The operator of a floor scrubber raises its brush by treading on a rubber pad at the end of a steel pedal arm. This part carries the pad on the arm.

- The arm is 8 mm thick and stands on edge. Its top edge lies 8 mm below the pad's underside, and it ends 26 mm behind the pad's front edge.
- The pad is 58 mm long and 50 mm wide, with a flat underside for glue. Its right edge lies 4 mm to the right of the arm's right face; the rest reaches left over the arm.
- The arm has two 5.5 mm cross holes. Measured from the pad's front edge and underside, they lie 10 mm ahead and 24 mm down, and 6 mm behind and 21 mm down.
- A person may stand on the middle of the pad with 800 N.
- Wet shoes, detergent; 1,500 a year.

The pad must lie flat across an arm that stands on edge, so the part is an angle. One leg lies against the arm's right face and the other passes over its top. One bend in laser-cut 4 mm S235 does it, with powder coat against the wet.

The top leg is 46 mm long and 48 mm wide, a little smaller than the pad, so the rubber covers its free edges. It clears the arm's top by 4 mm.

With 800 N on the pad's middle, the upright leg bends just below the corner: 800 × 23 mm over a section of 46 × 4 mm gives 150 MPa, against a yield of 235 MPa. Thinner sheet of 3 mm would reach about 270 MPa and yield.

The two 5.5 mm holes match the arm's and take M5 screws.

The model, in build123d:

```python
"""Pedal bracket, drawn where it sits on the machine.

The origin lies on the floor, on the machine's centreline; +x is the rear, +y the operator's right, +z up.
The pad's front edge is at x = 446, and its underside at z = 217.
"""

import math
from build123d import *

CUT, KEEP = Mode.SUBTRACT, Mode.INTERSECT
X, Y, Z = Vector(1, 0, 0), Vector(0, 1, 0), Vector(0, 0, 1)
CLEAR = {3: 3.4, 4: 4.5, 5: 5.5, 6: 6.6, 8: 9, 12: 12.5}
PEDAL_SCREWS = [(436, 193), (452, 196)]
PEDAL_PAD = (446, 504, 48, 98, 217)  # x, x, y, y, underside
SHEET = 4


def track(points, inset=0, closed=True):
    """Edges through corners (a, b, radius), moved to their left by inset."""
    spots, count, corners = [Vector(p[0], p[1]) for p in points], len(points), []
    for k, here in enumerate(spots):
        before = (here - spots[k - 1]).normalized() if closed or k else (spots[1] - here).normalized()
        after = (spots[(k + 1) % count] - here).normalized() if closed or k < count - 1 else before
        turn = math.atan2(before.cross(after).Z, before.dot(after))
        left = (Z.cross(before) + Z.cross(after)).normalized()
        here += left * inset / math.cos(turn / 2)
        radius = points[k][2] if len(points[k]) > 2 else 0
        radius = max(radius - math.copysign(1, turn) * inset, 0) if radius else 0
        reach, bulge = radius * abs(math.tan(turn / 2)), math.copysign(radius / math.cos(turn / 2) - radius, turn)
        corners.append((here - before * reach, here + left * bulge, here + after * reach))
    edges = []
    for k, (start, middle, end) in enumerate(corners):
        if (end - start).length > 1e-6:
            edges.append(Edge.make_three_point_arc(start, middle, end))
        if (closed or k < count - 1) and (corners[(k + 1) % count][0] - end).length > 1e-6:
            edges.append(Edge.make_line(end, corners[(k + 1) % count][0]))
    return Wire(edges)


def outline(points, inset=0):
    return Face(track(points, inset))


def prism(sketch, along, start, end, mode=Mode.ADD):
    """Extrudes a sketch drawn in (y, z), (x, z) or (x, y) along X, Y or Z."""
    plane = Plane.YZ if along == X else Plane.XZ if along == Y else Plane.XY
    face = outline(sketch) if isinstance(sketch, list) else sketch
    return extrude((plane * face).translate(along * start), amount=end - start, dir=along, mode=mode)


def between(first, second):
    """The face between two tracks that run side by side."""
    return Face(Wire([*first.edges(), Edge.make_line(first @ 1, second @ 1), *second.edges(), Edge.make_line(second @ 0, first @ 0)]))


def strip(points, t):
    """The section of sheet that lies left of a line of corners, bent at an inside radius of t."""
    spots = [Vector(*p) for p in points]
    radii = [0, *(2 * t if (b - a).cross(c - b).Z > 0 else t for a, b, c in zip(spots, spots[1:], spots[2:])), 0]
    corners = [(*p, r) for p, r in zip(points, radii)]
    return between(track(corners, closed=False), track(corners, t, closed=False))


def holes(spots, along, d, depth):
    """Equal holes, each from its spot along one direction."""
    return add([Solid.make_cylinder(d / 2, depth, Plane(spot, z_dir=along)) for spot in spots], mode=CUT)


x0, x1, y0, y1, top = PEDAL_PAD
with BuildPart() as part:
    prism(strip([(y1, 170), (y1, top), (y0 + 2, top)], SHEET), X, 420, x1)
    prism([(426, 181, 3), (466, 187, 4), (x1 - 8, 206), (x1 - 8, top + 1), (x0 + 4, top + 1), (x0 + 4, 205, 2), (426, 204, 3)], Y, 0, 100, KEEP)
    holes([(x, y1, z) for x, z in PEDAL_SCREWS], -Y, CLEAR[5], SHEET)

result = part.part
```
